The outlet of a pool cleaner's housing: a hose swivel seals on it, and a bumper turns round it.
- Datum: the housing's top face, z up the outlet. Sizes in mm.
- Housing: two halves that close round this part. Their lip has a 49.4 bore from z −4.5 to 0, with two key slots of 1.1 radius opposite each other, 24.6 from the axis. Below the lip there is room for a radius of 27.4.
- Bumper hub: bore 54.8, from z 2 to 12.5. It must turn easily, as only about 0.1 N·m rights it.
- Nut: its end stands at z 13.5; bore 50.4, two-start ridges with a lead of 6 and a crest radius of 24.25. It has 24 notches of 1.2 radius, 24.7 from the axis.
- Swivel: a flat washer, 41.6 to 47.6 across, turns on this part's end at z 22. The bore above it is 34.
- Hose pull 60 N; suction 0.8 bar. Chlorinated water, no grease. 50,000 a year.

Two faces decide this part: the washer's seat must not leak, and the hub must turn on very little torque. A seam would spoil the seat, so it is one unbroken ring with the seat formed by its own slide. HDPE runs wet without grease.

A flange of 27 mm radius sits under the housing's lip. At 60 N it shears over 2π × 24.6 × 2.1 = 325 mm², under 0.2 MPa. Two ribs in the key slots stop the ring from turning.

The bumper runs on two narrow lands of 54 mm diameter, with the ring relieved to 50 mm between them, so it is guided over nearly its full height with little rubbing area. A lower flange of 58 mm carries its face.

Above come thread grooves with 0.2 mm of play and two small ribs that click into the nut's notches. The bore narrows to 34 mm at the top, which leaves a seat wide enough for the washer.

The part in FreeCAD (millimetres):

```python
"""Neck ring."""

import FreeCAD as App
import Part
from FreeCAD import Vector

PLAY = 0.2  # clearance of small moulded faces
STEP_TOP = 43.5
STEP_UNDER, WAIST_R, ANCHOR_R, ANCHOR_T = 39, 24.6, 27, 2.2  # the housing's halves close on the ring's waist, over its lowest flange
OUTLET_R, OUTLET_BORE_R, OUTLET_TOP = 25, 17, 65.5
THREAD_LEAD, THREAD_STARTS, THREAD_DEPTH, THREAD_CREST, THREAD_FIRST = 6, 2, 0.75, 0.5, 1.8
KEY_R = 1
KEY_PROUD = 0.7
KEY_RISE = 1.7
NECK_RING_R, NECK_RING_H = 29, 13.5
NECK_RING_WALL, HUB_SEAT_R, HUB_LAND = 1.8, 27, 3
KEY_CIRCLE_R = OUTLET_R + KEY_PROUD - KEY_R

ORIGIN, AXIS_Z = Vector(0, 0, 0), Vector(0, 0, 1)


def polygon(*points):
    """A face through the points of (radius, height), in the XZ plane."""
    corners = [Vector(r, 0, z) for r, z in points]
    return Part.Face(Part.makePolygon(corners + corners[:1]))


def turned(profile):
    """The solid that a profile of (radius, height) sweeps about z."""
    return profile.revolve(ORIGIN, AXIS_Z, 360)


def thread(play, arc):
    """The ridges of the nut's thread, grown by the play, from z = 0 through the arc."""
    crest, root = OUTLET_R - THREAD_DEPTH - play, OUTLET_R + 0.35
    near, far = THREAD_CREST / 2 + play / 2, THREAD_CREST / 2 + play / 2 + root - crest
    profile = polygon((crest, -near), (root, -far), (root, far), (crest, near)).OuterWire
    helix = Part.makeHelix(THREAD_LEAD, THREAD_LEAD * arc / 360, OUTLET_R)
    ridge = Part.Wire(helix.Edges).makePipeShell([profile], True, True)
    return [ridge.rotated(ORIGIN, AXIS_Z, 360 / THREAD_STARTS * k) for k in range(THREAD_STARTS)]


def keys(circle_r, z, height):
    """Two upright round keys, on the y axis at either side of the ring."""
    key = Part.makeCylinder(KEY_R, height, Vector(-circle_r, 0, z))
    return [key.rotated(ORIGIN, AXIS_Z, angle) for angle in (90, 270)]


def neck_ring_bore():
    low, r = STEP_UNDER - ANCHOR_T - STEP_TOP, WAIST_R - NECK_RING_WALL
    top = OUTLET_TOP - STEP_TOP
    return turned(polygon((0, low), (r + 0.6, low), (r, low + 0.6), (r - 0.4, top - 4), (OUTLET_BORE_R + 0.1, top - 2), (OUTLET_BORE_R, top), (0, top)))


def make_neck_ring():
    """The outlet in one unbroken ring: a waist for the housing, the bumper's bearing, the nut's thread and the swivel's seat.

    z = 0 is the housing's top face; STEP_TOP, STEP_UNDER and OUTLET_TOP are heights from a level 43.5 below it.
    """
    under, top, flange = STEP_UNDER - STEP_TOP - PLAY / 4, OUTLET_TOP - STEP_TOP, NECK_RING_WALL
    low, land, slope = STEP_UNDER - ANCHOR_T - STEP_TOP, flange + HUB_LAND, 0.15

    threaded = turned(polygon((0, NECK_RING_H), (OUTLET_R, NECK_RING_H), (OUTLET_R, top - 0.8), (OUTLET_R - 0.8, top), (0, top)))
    ridges = thread(PLAY, 360)
    for turn in (-1, 0, 1):
        for ridge in ridges:
            threaded = threaded.cut(ridge.translated(Vector(0, 0, NECK_RING_H + THREAD_FIRST + turn * THREAD_LEAD)))

    ring = turned(polygon(
        (0, low), (ANCHOR_R, low), (ANCHOR_R, under - PLAY), (WAIST_R, under), (WAIST_R, 0), (NECK_RING_R, slope), (NECK_RING_R, flange - slope), (HUB_SEAT_R, flange),
        (HUB_SEAT_R, land), (OUTLET_R, land + 1), (OUTLET_R, NECK_RING_H - HUB_LAND - 2), (HUB_SEAT_R, NECK_RING_H - HUB_LAND - 1), (HUB_SEAT_R, NECK_RING_H - 0.6),
        (HUB_SEAT_R - 0.5, NECK_RING_H - 0.1), (OUTLET_R, NECK_RING_H), (0, NECK_RING_H),
    ))
    waist_keys = keys(WAIST_R, under - 1, 2 - under)
    top_keys = keys(KEY_CIRCLE_R, NECK_RING_H - 1, KEY_RISE + 1)
    ring = ring.multiFuse(waist_keys + top_keys).removeSplitter()
    return ring.fuse(threaded).cut(neck_ring_bore())


result = make_neck_ring()
Part.show(result)
```
